Background: the upper plate of a robot's chassis ties the wheel guides together and carries the body above.

Datum: plate centre, underside; -y is forward.

- Four guide posts at (±121, ±42) end in 7.97 mm spigots, 2.6 long, with M5 threads. Their pitch must match their lower seats, since it sets wheel alignment. Springs push up with as much as 95 N at each.
- Four M6 pillars from below at (±160, ±190).
- Body above: 400 N through M6 bolts at (±148, -85) and (±148, 27); braking on a ramp can put 300 N on one of them.
- Lidar: M3 at (±27, -177) and (±27, -123).
- Clinched standoffs, 4.2 mm holes: circuit boards at x -107 and 23 with y -84 and 26, and x 37 and 107 with y -67 and 3; a camera at (±31, -198).
- Cable bundles pass at (-55, -104), (60, -104), (-45, 46) and (60, 46), in grommets for 72 × 18 slots.
- Room: 390 × 425, corners 65.
- 2,000 a year, indoors.

All the interfaces lie in one plane, so a flat plate does the job: 3 mm mild steel, laser cut and powder coated, 370 × 408 mm with 45 mm corners.

The thickness follows from the posts. Their spigots are 2.6 mm long, so a 3 mm plate stands 0.4 mm proud and the end screws clamp it against the posts' shoulders.

In braking one body bolt may carry 300 N, up to 51 mm from the nearest post. Taken as a cantilever on a strip 51 mm wide, that is 15,300 / 76.5 = 200 MPa, against 235.

A laser-cut hole isn't good enough for wheel alignment. The four post seats are reamed to 8 mm in the same jig as the lower seats, which leaves 0.03 mm of play. A 0.3 mm lead-in on the underside helps the plate down over four spigots at once.

The cable slots have full round ends to suit their grommets.

The model, in FreeCAD:

```python
"""Deck."""

import FreeCAD as App
import Part
from FreeCAD import Vector

SIDES = (1, -1)
DECK_T = 3
DECK = (370, 408)
DECK_R = 45
GUIDE_X = 121
GUIDE_Y = 42
SPIGOT_HOLE = 8
SPIGOT_LEAD = 0.3
PILLAR = (160, 190)
NECK_BOLT_X = 148
NECK_BOLT_Y = (-85, 27)
LIDAR_Y = -150
LIDAR_HOLES = 54
DEPTH_Y = {"up": -198, "down": -160}  # screws of the robot's two depth cameras; only those of "up" stand on this plate
DEPTH_FOOT_X = 31
DECK_WAYS, DECK_WAY = ((-55, -104), (60, -104), (-45, 46), (60, 46)), (72, 18)
BOARD = {"power": (140, 120), "control": (80, 80), "door": (100, 70), "screen": (100, 70)}
BOARD_AT = {"power": (-42, -29), "control": (72, -32), "door": (0, 125), "screen": (0, 125)}
CLEAR = {3: 3.4, 4: 4.5, 5: 5.5, 6: 6.6}
STANDOFF_D = 4.2


def corners(x, y):
    return [(i * x, j * y) for j in (-1, 1) for i in SIDES]


def board_holes(name):
    return corners(BOARD[name][0] / 2 - 5, BOARD[name][1] / 2 - 5)


def board_posts(name):
    return [(BOARD_AT[name][0] + x, BOARD_AT[name][1] + y) for x, y in board_holes(name)]


def pair(x, y):
    return [(s * x, y) for s in SIDES]


def holes(d, points, z=0):
    """Upright through holes, as bodies to cut with. A hole of a thread's own size is tapped."""
    return [Part.makeCylinder(d / 2, 16, Vector(x, y, z - 8)) for x, y in points]


def depth_screws(look):
    return pair(DEPTH_FOOT_X, DEPTH_Y[look])


def spigot_holes(z, way):
    """For the guide posts, with a lead-in in the face at z that looks along way."""
    r = SPIGOT_HOLE / 2
    pins = []
    for x, y in corners(GUIDE_X, GUIDE_Y):
        pin = Part.makeCylinder(r, 16, Vector(x, y, z - 8))
        lead = Part.makeCone(r + SPIGOT_LEAD, r, SPIGOT_LEAD, Vector(x, y, z), Vector(0, 0, -way))
        pins.append(pin.fuse(lead))
    return pins


def neck_bolts():
    return [(s * NECK_BOLT_X, y) for s in SIDES for y in NECK_BOLT_Y]


def lidar_screws():
    return [(x, LIDAR_Y + y) for x, y in corners(LIDAR_HOLES / 2, LIDAR_HOLES / 2)]


def slot(x, y, length, width):
    """An upright slot along x, through the plate."""
    r = width / 2
    h = length / 2 - r
    a, b = Vector(x - h, y - r, 0), Vector(x + h, y - r, 0)
    c, d = Vector(x + h, y + r, 0), Vector(x - h, y + r, 0)
    outline = Part.Wire([
        Part.LineSegment(a, b).toShape(),
        Part.Arc(b, Vector(x + h + r, y, 0), c).toShape(),
        Part.LineSegment(c, d).toShape(),
        Part.Arc(d, Vector(x - h - r, y, 0), a).toShape(),
    ])
    return Part.Face(outline).extrude(Vector(0, 0, DECK_T))


deck = Part.makeBox(DECK[0], DECK[1], DECK_T, Vector(-DECK[0] / 2, -DECK[1] / 2, 0))
upright = [e for e in deck.Edges if e.BoundBox.ZLength > DECK_T / 2]
deck = deck.makeFillet(DECK_R, upright)
deck = deck.cut([slot(x, y, *DECK_WAY) for x, y in DECK_WAYS])
deck = deck.cut(spigot_holes(0, -1))
deck = deck.cut(holes(CLEAR[6], corners(*PILLAR) + neck_bolts()))
deck = deck.cut(holes(CLEAR[3], lidar_screws()))
deck = deck.cut(holes(STANDOFF_D, board_posts("power") + board_posts("control") + depth_screws("up")))

result = deck.removeSplitter()
Part.show(result)
```
